- One of two driven arms that lift a sweeper's litter hopper over a bin. 400 a year.
- Datum: pivot centre (0, 0); the hopper's pin at (968.2, 0).
- Pivot: a 25 mm shaft with two flats 20 mm apart, parallel to x, turns with the arm and ties it to the other one.
- Hopper pin: a pressed bush for a 23 mm seat, its body 10 mm long.
- Lift actuator: a 12 mm pin at (154.4, -13.5), in a fork 10.4 mm wide.
- With the hopper down, a fixed bracket fills x 598 to 613, y -61 to -11.
- Raised by 100°, the x axis climbs at 18.3° with +y upward. From 430 mm behind the pivot on, measured level, the arm's underside must be at least 150 mm above the pivot, to clear the bin.
- Load: 466 N downward at the hopper pin, worst with the arm level.
- Outdoors.

A straight arm fails twice. With a useful width it would cut into the bracket, and when raised, at 430 mm, a 60 mm deep arm's underside would be only 111 mm above the pivot. So the arm is cranked toward +y, by 125 mm at x = 625. Its underside is then 211 mm above the pivot at that place, and the bracket is well clear.

The fork and the bush both call for 10 mm plate. Laser cutting gives the crank at no extra cost; the bush seat is then reamed, the edges deburred and the arm powder coated. All three holes are plugged for the coating, since 0.08 mm of powder on each wall would narrow them by 0.16 mm.

Just beyond the actuator, at x = 180, the arm is about 60 mm deep. There 466 N x 788 mm = 367 N m over 6,000 mm³ makes 61 MPa. If one arm took the whole hopper it would be 122 MPa, still far below the yield of S355.

The actuator's eye is a small ear below the main band, so its hole doesn't weaken that section. The flatted hole has 0.2 mm of play.

The model, in CadQuery:

```python
"""Lower link."""

import math
import cadquery as cq


def polar(r, degrees, centre=(0, 0)):
    return centre[0] + r * math.cos(math.radians(degrees)), centre[1] + r * math.sin(math.radians(degrees))


def bearing_of(a, b):
    return math.degrees(math.atan2(b[1] - a[1], b[0] - a[0]))


def lever(t, *eyes):
    """A flat piece round a row of circles (centre, radius), joined by their tangents."""
    body = cq.Workplane("XY")
    for (a, ra), (b, rb) in zip(eyes, eyes[1:]):
        way, lean = bearing_of(a, b), math.degrees(math.acos((ra - rb) / math.dist(a, b)))
        link = (
            cq.Workplane("XY")
            .moveTo(*polar(ra, way - lean, a))
            .lineTo(*polar(rb, way - lean, b))
            .threePointArc(polar(rb, way, b), polar(rb, way + lean, b))
            .lineTo(*polar(ra, way + lean, a))
            .threePointArc(polar(ra, way + 180, a), polar(ra, way - lean, a))
            .close()
            .extrude(t)
        )
        body = body.union(link) if body.solids().size() else link
    return body


LOWER_PIVOT = (500, 1050)
LOWER_PIN = (640, 92)
BUSH_D = 23


def flatted(t, d, flats):
    return (
        cq.Workplane("XY")
        .circle(d / 2 + 0.1)
        .extrude(t)
        .intersect(cq.Workplane("XY").rect(2 * d, flats + 0.2).extrude(t))
    )


LINK_T = 10
LINK_L = math.dist(LOWER_PIVOT, LOWER_PIN)
SYNC_FLATS = 20
LINK_EAR = polar(155, -5)

result = (
    lever(LINK_T, ((0, 0), 30), ((625, 125), 29), ((828, 105), 26), ((LINK_L, 0), 22))
    .union(lever(LINK_T, ((130, 26), 22), (LINK_EAR, 15)))
    .cut(cq.Workplane("XY").center(LINK_L, 0).circle(BUSH_D / 2).extrude(LINK_T))
    .cut(cq.Workplane("XY").center(*LINK_EAR).circle(12.2 / 2).extrude(LINK_T))
    .cut(flatted(LINK_T, 25, SYNC_FLATS))
)
```
